- Face of a two-stick hand controller for children; guides sticks and buttons.
- All sizes from the middle of the controller's back: x right, y to the top edge, z to the face.
- Rear shell: joint at z 11.5, outline 108 x 83 mm, with a lip 1.2 mm high and about 0.7 mm thick, set in 1.15 mm. Its 2 mm screws reach z 16 at (±42, −21) and (±22, 29.2). A through slot, 23.4 x 8.2 mm at (0, 32.6), runs through both shells.
- Sticks: pivots at (±30, 9.5, 13.5), 25° each way on two axes; neck 6.5 mm; a domed skirt of 12.3 mm radius about the pivot.
- Buttons: 11.8 x 5.7 mm at (0, 7), 10.3 x 4.4 mm at (±8.8, −6.5), each with a flange 1 mm wider all round, below the face.
- Shoulder buttons: 14.6 x 6 mm, across the joint at (±41.8, 37.6), turned 21°, each with a flange 14.6 x 7.8 mm that lies 4 mm further in. Oval dummy aerials: 13.8 x 9 mm, across it at (±24, 37.1), each with a flange 15.6 x 10.8 mm there. These flanges are 1.2 mm thick and are kept in by the inside of the top edge: the aerials' bear on it, and the shoulder buttons' lie 0.4 mm clear of it, so that tolerances don't press a switch.
- Light pipe: 5 x 2.2 mm at (0, 18), 7 mm wide below the face.
- Total height with sticks under 40 mm.
- 100,000 a year.

This is injection-moulded ABS: stiff under the thumbs, with a good surface. The face is 1.5 mm thick at z 26, the edge 1.9 mm.

Each stick stands in a round well with its floor at z 24. At 25° the neck reaches 8.5 mm off centre there, so the opening is 17.4 mm square, 8.7 mm to each side. Its 5.5 mm corners stop the stick a little before both axes reach full tilt. Under the well, a spherical hollow of 12.9 mm radius clears the skirt.

Button openings leave 0.2 mm a side, and the face traps the flanges. A sleeve 8 mm long with four crush ribs holds the light pipe. A rebate takes the rear's lip, and four bosses with 1.6 mm pilots take the screws. The shoulder openings are cut half from the joint, with a raised collar round each, so the mould opens in one direction.

CAD program (CadQuery, mm):

```python
"""Controller front shell."""

from math import copysign, cos, radians, sin, tan
import cadquery as cq

DRAFT = 1
RIB_GRIP = 0.1
PAD_OUTLINE = [(0, -41.7), (24, -40.3), (43, -33.7), (50.6, -21), (54, 5), (52.6, 26), (47, 35.8), (30, 40.2), (0, 41.7)]  # right half
PAD_HALF_W, PAD_HALF_H = 54, 41.7
PAD_SPLIT, PAD_FACE = 11.5, 26
PAD_WALL, PAD_FACE_T = 1.9, 1.5  # at the seam, and in the face
FRONT_ROUND = (8, 4, 14)  # how far the edges round in: sides, top, bottom
LIP_W, LIP_H = 0.9, 1.2
SLOT, SLOT_Y, SLOT_WALL = (23.4, 8.2, 2.6), 32.6, 1.5
SCOOP_W, SCOOP_DEPTH = 3.2, 0.8  # round the slot, and out over the top edge
STICK_X = 30
STICK_Y = 9.5
WELL_R, WELL_CREST_R, WELL_FLOOR_R, WELL_FLOOR, WELL_CREST = 14.8, 12, 10.6, 24, 26.8
GATE_W, GATE_R = 17.4, 5.5
SKIRT_R = 12.3
MODULE_PIVOT = 6
POWER_BUTTON, POWER_BUTTON_AT = (11.8, 5.7), (0, 7)
SMALL_BUTTON, SMALL_BUTTONS_AT = (10.3, 4.4), [(-8.8, -6.5), (8.8, -6.5)]
BUTTON_GAP = 0.2
BUTTON_FLOAT = 0.4
FLANGE_T = 1.2
SHOULDER = (14.6, 6)
SHOULDER_AT = (41.8, 37.6)
SHOULDER_ANGLE = 21
BEZEL, BEZEL_PROUD, BEZEL_R = (18, 9), 0.6, 26  # the raised collar round each shoulder button
STUB_X, STUB_Y, STUB_L, STUB_ROOT, STUB_TIP, STUB_SLANT = 24, 40.7, 11.8, (13.8, 9), (9, 6.4), 7
SEAM_SEAT = 3.6  # flat seats for the flanges behind the top edge
INDICATOR, INDICATOR_Y = (5, 2.2), 18
PIPE_W = 7
PIPE_SLEEVE = (8, 1)
PAD_BOARD_Z, PAD_BOARD_T = 6.3, 1.2
PAD_BOARD_TOP = PAD_BOARD_Z + PAD_BOARD_T
PAD_PILOT = 1.6
PAD_BOSS_D = 4.4
PAD_SHELL_SCREWS = [(x * side, y) for x, y in ((42, -21), (22, 29.2)) for side in (-1, 1)]


def profile(corners, plane="XY", offset=0):
    """A face through corners (u, v); a third number rounds that corner."""
    face = cq.Face.makeFromWires(cq.Wire.makePolygon([cq.Vector(c[0], c[1], 0) for c in corners], close=True))
    for u, v, radius in (c for c in corners if len(c) == 3):
        at = cq.Vector(u, v, 0)
        corner = min(face.Vertices(), key=lambda vertex: (vertex.Center() - at).Length)
        face = face.fillet2D(radius, [corner])
    return face.moved(cq.Workplane(plane).workplane(offset=offset).plane.location)


def mirrored(half):
    """A whole outline from its right half."""
    return [*half, *[(-c[0], *c[1:]) for c in reversed(half) if c[0]]]


def inset(corners, by):
    """An anticlockwise outline moved inward."""
    moved = []
    for before, here, after in zip([corners[-1], *corners], corners, [*corners[1:], corners[0]]):
        a, b = (cq.Vector(p[1] - q[1], q[0] - p[0], 0).normalized() for p, q in ((before, here), (here, after)))
        shift = (a + b) * (by / (1 + a.dot(b)))
        moved.append((here[0] + shift.x, here[1] + shift.y, *[radius - by * copysign(1, a.cross(b).z) for radius in here[2:]]))
    return moved


def oblong(width, length, radius=0, x=0, y=0):
    return [(x + i * width / 2, y + j * length / 2, *[radius] * bool(radius)) for i, j in ((1, -1), (1, 1), (-1, 1), (-1, -1))]


def turned(corners):
    """A section (r, z) revolved about Z."""
    return cq.Solid.revolve(profile(corners, "XZ"), 360.0, cq.Vector(0, 0, 0), cq.Vector(0, 0, 1))


def prism(corners, plane, start, end):
    """A section drawn on a named plane, extruded along its normal from start to end."""
    way = cq.Workplane(plane).plane.zDir
    return cq.Solid.extrudeLinear(profile(corners, plane, start), way * (end - start))


def lofted(sections):
    """A ruled loft through plans, each given with its height."""
    return cq.Solid.makeLoft([profile(corners, offset=z).outerWire() for corners, z in sections], True)


def tapered(corners, start, end, draft=DRAFT):
    """An anticlockwise plan extruded along Z, narrowing from start to end."""
    narrow = inset(corners, abs(end - start) * tan(radians(draft)))
    return lofted([(corners, start), (narrow, end)])


def peg(diameter, start, end, x=0, y=0, draft=DRAFT):
    """A round boss or core pin along Z, narrowing from start to end."""
    tip = diameter / 2 - abs(end - start) * tan(radians(draft))
    return turned([(0, start), (diameter / 2, start), (tip, end), (0, end)]).translate(cq.Vector(x, y, 0))


def pilot(diameter, mouth, end, x=0, y=0):
    """A cored hole, going up, with a lead-in at its mouth."""
    radius = diameter / 2
    section = [(0, mouth - 0.1), (radius + 0.35, mouth - 0.1), (radius + 0.02, mouth + 0.3), (radius - (end - mouth) * 0.009 + 0.02, end), (0, end)]
    return turned(section).translate(cq.Vector(x, y, 0))


def group(solids):
    """Several solids on one stack."""
    return cq.Workplane("XY").newObject(list(solids))


def pad_outline(z, sides, top, bottom):
    """The controller's outline at one height, drawn in at its sides, top and bottom."""
    points = [
        cq.Vector(x * (1 - sides / PAD_HALF_W), y * (1 - (top if y > 0 else bottom) / PAD_HALF_H), z)
        for x, y in mirrored(PAD_OUTLINE)
    ]
    edge = cq.Edge.makeSpline(points, periodic=True, parameters=[float(i) for i in range(len(points) + 1)])
    return cq.Wire.assembleEdges([edge])


def pillow(wall=0):
    """The front half as a solid; with a wall, the room in it, which runs past the split."""
    high = PAD_FACE - PAD_SPLIT
    last, sections = radians(80), []
    for angle in map(radians, (-10 if wall else 0, 14, 28, 42, 56, 68, 80)):
        rise, turn = (high - min(wall, PAD_FACE_T)) * sin(angle) / sin(last), (1 - cos(max(angle, 0))) / (1 - cos(last))
        sections.append(pad_outline(PAD_SPLIT + rise, *[wall + (reach - wall * 0.8) * turn + 0.02 * rise for reach in FRONT_ROUND]))
    return cq.Solid.makeLoft(sections)


def seam_band(by, high):
    """The outline at the split, drawn in and raised."""
    face = cq.Face.makeFromWires(pad_outline(PAD_SPLIT - 0.3, by, by, by))
    return cq.Solid.extrudeLinear(face, cq.Vector(0, 0, high + 0.3))


def slot_plan(grow=0):
    return inset(oblong(*SLOT, y=SLOT_Y), -grow)


def slot():
    """The through slot, with a broad chamfer on the outside."""
    rows = [(0, PAD_SPLIT), (0.3, PAD_FACE - 1.2), (2.4, PAD_FACE + 0.1)]
    return lofted([(slot_plan(grow), z) for grow, z in rows])


def scoop():
    """The shallow dish that the slot lies in, open to the top edge."""
    plan = oblong(SLOT[0], 3 * SLOT[1], SLOT[2], y=SLOT_Y + SLOT[1])
    rows = [(0.8, PAD_FACE - SCOOP_DEPTH), (SCOOP_W + 0.3, PAD_FACE + 0.1)]
    return lofted([(inset(plan, -grow), z) for grow, z in rows])


def slot_wall():
    return tapered(slot_plan(SLOT_WALL + 0.3), PAD_SPLIT + 16, PAD_SPLIT - 3, 0.8)


STUB_PLACES = [
    cq.Location((side * STUB_X, STUB_Y - SEAM_SEAT, PAD_SPLIT), (1, 0, 0), -90) * cq.Location((0, 0, 0), (0, 0, 1), 90 - 90 * side)
    for side in (-1, 1)
]
SHOULDER_AXES = [cq.Location((side * SHOULDER_AT[0], SHOULDER_AT[1], PAD_SPLIT), (0, 0, 1), -side * SHOULDER_ANGLE) for side in (-1, 1)]
SHOULDER_PLACES = [axes * cq.Location((0, -SEAM_SEAT - BUTTON_FLOAT, 0), (1, 0, 0), -90) for axes in SHOULDER_AXES]


def bezels():
    """This shell's half of the collars round the shoulder buttons."""
    half, high = BEZEL[0] / 2, BEZEL[1] / 2
    fall = half ** 2 / (2 * BEZEL_R)
    plan = mirrored([(half + 1, -5), (half + 1, -fall - 2), (half, BEZEL_PROUD - fall, 1), (0, BEZEL_PROUD + fall / 2.5, BEZEL_R)])
    collar = lofted([(inset(plan, by), z) for by, z in ((0, 0), (0.3, high - 0.5), (0.9, high))])
    return [collar.moved(axes) for axes in SHOULDER_AXES]


def seam_seats():
    """Flat seats inside the top edge, and the ribs behind the stubs."""
    root, edge = PAD_SPLIT + 16, PAD_SPLIT + LIP_H + 0.4
    seats = []
    for side, axes in zip((-1, 1), SHOULDER_AXES):
        seats.append(tapered(oblong(STUB_ROOT[0] + 3, 6, x=side * STUB_X, y=STUB_Y - SEAM_SEAT + 2.92), root, edge, 0.55))
        seats.append(tapered(oblong(STUB_ROOT[0] + 1, 1.8, x=side * STUB_X, y=STUB_Y - SEAM_SEAT - FLANGE_T - 1.25), root, PAD_SPLIT + 0.2, 0.55))
        seat = tapered(oblong(SHOULDER[0] + 1.6, 6, y=-SEAM_SEAT + 2.96), root, edge, 0.55)
        seats.append(seat.moved(cq.Location((0, 0, -PAD_SPLIT)) * axes))
    return seats


def stub_body(grow=0, start=0):
    sections = []
    for z, (wide, high), slant in (
        (start, STUB_ROOT, 0),
        (SEAM_SEAT + 3, (STUB_ROOT[0] - 1.1, STUB_ROOT[1] - 0.6), 0),
        (SEAM_SEAT + STUB_L + min(grow, 0), STUB_TIP, STUB_SLANT),
    ):
        ellipse = cq.Wire.makeEllipse(wide / 2 + grow, high / 2 + grow, cq.Vector(0, 0, 0), cq.Vector(0, 0, 1), cq.Vector(1, 0, 0))
        sections.append(ellipse.moved(cq.Location((0, 0, z), (0, 1, 0), slant)))
    return cq.Solid.makeLoft(sections)


def seam_openings():
    """Ways for the stubs and the shoulder buttons, half in each shell."""
    stub = stub_body(0.12, -0.3)
    opening = prism(inset(oblong(*SHOULDER, 1.5), -BUTTON_GAP), "XY", 0.1, BUTTON_FLOAT + SEAM_SEAT + 3)
    return [stub.moved(place) for place in STUB_PLACES] + [opening.moved(place) for place in SHOULDER_PLACES]


def pill(size, grow=0, x=0, y=0):
    return inset(oblong(*size, size[1] / 2 - 0.05, x, y), -grow)


STICKS = [(side * STICK_X, STICK_Y) for side in (-1, 1)]
PIVOT_Z = PAD_BOARD_TOP + MODULE_PIVOT
FACE_UNDER = PAD_FACE - PAD_FACE_T


def at_sticks(solid, z=0):
    return [solid.translate(cq.Vector(x, y, z)) for x, y in STICKS]


def pipe_sleeve():
    """It hangs from the face, and four crush ribs in it grip the light pipe."""
    (long, wall), half = PIPE_SLEEVE, INDICATOR[1] / 2
    pocket, mouth = oblong(PIPE_W + 0.2, INDICATOR[1] + 0.3), FACE_UNDER - long
    rib = prism(
        [(half + 0.4, mouth + 0.5), (half + 0.4, PAD_FACE), (half - RIB_GRIP, PAD_FACE), (half - RIB_GRIP, mouth + 2)],
        "YZ", PIPE_W / 2 - 0.7, PIPE_W / 2 - 0.2,
    )
    ribs = cq.Workplane(obj=rib).mirror("YZ", union=True).mirror("XZ", union=True)
    return (
        cq.Workplane(obj=tapered(inset(pocket, -wall - 0.2), PAD_FACE, mouth, 0.6))
        .cut(tapered(pocket, PAD_FACE + 0.1, mouth - 0.1, -0.6))
        .union(ribs)
        .translate((0, INDICATOR_Y, 0))
    )


def front_room():
    """The front shell's hollow, less all that hangs in it."""
    under_well = turned([(0, WELL_FLOOR - 1.5), (WELL_FLOOR_R + 1, WELL_FLOOR - 1.5), (WELL_CREST_R + 1.4, PAD_FACE - 1), (0, PAD_FACE - 1)])
    bridge = tapered(oblong(SLOT[0] + 2, 8, 1, y=SLOT_Y + 7), PAD_FACE, PAD_SPLIT + 7)
    skirt_room = cq.Solid.makeSphere(SKIRT_R + 0.6, angleDegrees1=30, angleDegrees2=90)
    room = (
        cq.Workplane(obj=pillow(PAD_WALL))
        .cut(group([slot_wall(), bridge, *at_sticks(under_well)]))
        .cut(group([*seam_seats(), *pipe_sleeve().solids().vals()]))
        .cut(group(peg(PAD_BOSS_D + 0.5, PAD_FACE, PAD_SPLIT - 3, x, y, 0.7) for x, y in PAD_SHELL_SCREWS))
        .union(group(at_sticks(skirt_room, PIVOT_Z)))  # clears the stick's skirt
    )
    return max(room.solids().vals(), key=lambda solid: solid.Volume())


def front_pilots():
    return [pilot(PAD_PILOT, PAD_SPLIT, FACE_UNDER - 1.5, x, y) for x, y in PAD_SHELL_SCREWS]


def rebate():
    """Room for the rear shell's lip."""
    return cq.Workplane(obj=seam_band(PAD_WALL - LIP_W - 0.05, LIP_H + 0.15)).cut(seam_band(PAD_WALL + 0.3, LIP_H + 1))


def make_controller_front():
    ring = turned([(0, PAD_FACE - 0.5), (WELL_R, PAD_FACE - 0.5), (WELL_R - 0.1, PAD_FACE + 0.3), (WELL_CREST_R + 0.4, WELL_CREST), (0, WELL_CREST)])
    dish = turned([(0, WELL_FLOOR), (WELL_FLOOR_R, WELL_FLOOR, 0.6), (WELL_CREST_R, WELL_CREST + 0.5), (0, WELL_CREST + 0.5)])
    gate = prism(oblong(GATE_W, GATE_W, GATE_R), "XY", WELL_FLOOR - 3, WELL_FLOOR + 1)
    windows = [
        pill(POWER_BUTTON, BUTTON_GAP, *POWER_BUTTON_AT),
        *[pill(SMALL_BUTTON, BUTTON_GAP, x, y) for x, y in SMALL_BUTTONS_AT],
        oblong(INDICATOR[0] + 0.2, INDICATOR[1] + 0.2, y=INDICATOR_Y),
    ]
    return (
        cq.Workplane(obj=pillow())
        .union(group(at_sticks(ring) + bezels()))
        .cut(scoop())
        .cut(group([front_room(), slot(), *at_sticks(dish)]))
        .cut(group(at_sticks(gate)))
        .cut(group(prism(window, "XY", FACE_UNDER - 0.5, FACE_UNDER + PAD_WALL + 0.5) for window in windows))
        .cut(rebate())
        .cut(group(seam_openings() + front_pilots()))
    )


result = make_controller_front()
```
